A soft copper contact leaf, 1.5 mm thick and 25 mm wide, needs a backing that keeps pressing it onto a busbar tab 4 mm thick with about 20 N for years, in a box warmed by 100 A. Two 4 mm rivets, 12 mm apart, hold leaf and backing on a copper blade; from the rivets the leaf runs flat for 9 mm with its outer face 3 mm from the blade's middle plane, bows outward by 2 mm at 16 mm, and returns to touch the tab at 41 mm. The insulating pocket around them is 27 mm wide and its wall stands 8.5 mm from the middle plane, and with two to each of a plug's five poles, 3,000 plugs a year take 30,000.

The leaf cannot be trusted to keep its own force, so this strip has to, within a narrow pocket. It is 0.8 mm stainless 301, stamped from hard strip in a progressive die.

At 20 N, the section at the rivet holes sees 20 x 37 / (16.8 x 0.8² / 6) = 413 MPa. Mild steel would yield at about half of that, hence the hard-rolled grade.

The strip lies flat under the rivets, bows 3.5 mm outward and comes back to the leaf 37 mm down. The bow stands clear of the leaf's own, so the spring presses only with its tip, 4 mm short of the contact line. Free, it leaves about 1.5 mm to the pocket's wall; the tab bends the tip out by 1.7 mm and with it the bow by about 0.4 mm, which leaves 1 mm.

The bend next to the tip is made further than it sits, which gives the preload. The model shows the strip free: its tip reaches 1.3 mm into the leaf's back, and the tab pushes the leaf out by another 0.4 mm there. At 190,000 x 25 x 0.8³ / (4 x 37³) = 12 N/mm these 1.7 mm give 20 N. A tip that came back only level with the flat part would reach 0.3 mm into the leaf and press with about 8 N, so this one ends 1 mm further in. Inside radii of 6.5 mm, eight times the thickness, suit the hard strip.

The model, in OpenSCAD:

```openscad
// Jaw spring.

$fn = 96;

BLADE_W = 25;
BLADE_T = 3;
LEAF_T = 1.5;
SPRING_T = 0.8;
RIVET_PITCH = 12;
TIP_IN = 1; // the free tip stands so far inside the flat part, for the preload
JAW_STACK = BLADE_T + 2 * LEAF_T + 2 * SPRING_T;

function direction(a, b) = (b - a) / norm(b - a);
function normal(u) = [-u.y, u.x];
function turned(v, a) = [v.x * cos(a) - v.y * sin(a), v.x * sin(a) + v.y * cos(a)];

// Points of the bend at b, each with its normal; r is the radius of the middle line.
function bend(a, b, c, r) =
    let (
        u = direction(a, b),
        v = direction(b, c),
        turn = atan2(cross(u, v), u * v),
        side = sign(turn),
        centre = b - u * r * tan(abs(turn) / 2) + side * r * normal(u),
        steps = ceil($fn * abs(turn) / 360)
    )
    [for (k = [0 : steps])
        let (n = turned(normal(u), turn * k / steps))
        [centre - side * r * n, n]];

// Section of a sheet that is folded along its middle line, with the inside radius given.
module folded(path, t, radius) {
    last = len(path) - 1;
    line = [
        [path[0], normal(direction(path[0], path[1]))],
        for (i = [1 : last - 1])
            each bend(path[i - 1], path[i], path[i + 1], radius + t / 2),
        [path[last], normal(direction(path[last - 1], path[last]))]
    ];
    polygon([
        for (p = line) p[0] + p[1] * t / 2,
        for (i = [len(line) - 1 : -1 : 0]) line[i][0] - line[i][1] * t / 2
    ]);
}

// A strip of the jaw, about its two rivets.
module jaw_strip(path, t, radius) {
    difference() {
        rotate([90, 0, 90])
            linear_extrude(height = BLADE_W, center = true)
                folded(path, t, radius);
        for (x = [-RIVET_PITCH / 2, RIVET_PITCH / 2])
            translate([x, 0, 0])
                rotate([-90, 0, 0])
                    cylinder(h = JAW_STACK, r = 4.1 / 2);
    }
}

y = (JAW_STACK - SPRING_T) / 2;

jaw_strip([[y, 7], [y, -7], [y + 3.5, -16], [y - TIP_IN, -37]], SPRING_T, 6.5);
```
